- The outer cylinder of a conveyor drum, for a belt 500 wide that carries sacks.
- Datum: the drum's middle. Two discs, 10 thick, carry the shell from a shaft. Their outer faces stand 269 to each side and they are cut to suit its bore.
- A rubber band 4 thick covers the shell. Over the rubber the drum must measure 108.
- The side plates of the conveyor frame stand at least 590 apart.
- The belt pulls with 1.8 kN on each strand, both the same way, and the drum passes up to 111 N m.
- The belt must stay centred by itself, in dust.
- 180 a year, three in each machine.

A crowned drum keeps a flat belt centred without edge guides, so the shape matters more here than the strength.

I start from steel tube, 100 outside with a 4 wall, sawn to 550. That leaves 25 beyond each edge of the belt and at least 20 to each side plate. The middle 250 stays cylindrical. Over the last 150 at each end the lathe takes the radius down by 0.7, so the belt's edges run 0.6 lower than its middle. The rubber has an even thickness and follows that shape.

The crown leaves 3.3 of wall at the ends, enough to weld the discs in, 6 inside the rim. The strands' 3.6 kN bends the tube between the discs with about 240 N m. Over 27,800 mm³ that is 9 MPa. Zinc plating follows the welding.

The model, in CadQuery:

```python
"""Drum shell."""

import cadquery as cq

SIDES = (1, -1)
DRUM_D = 108
DRUM_WALL = 4
DRUM_LENGTH = 550
CROWN = (0.7, 150)
LAGGING = 4
SHELL_D = DRUM_D - 2 * LAGGING


def crown(d):
    r, half, (drop, taper) = d / 2, DRUM_LENGTH / 2, CROWN
    return [(r - drop, -half), (r, taper - half), (r, half - taper), (r - drop, half)]


points = [*crown(SHELL_D), *[(SHELL_D / 2 - DRUM_WALL, s * DRUM_LENGTH / 2) for s in SIDES]]

result = cq.Workplane("XZ").polyline(points).close().revolve(360, (0, 0, 0), (0, 1, 0))
```
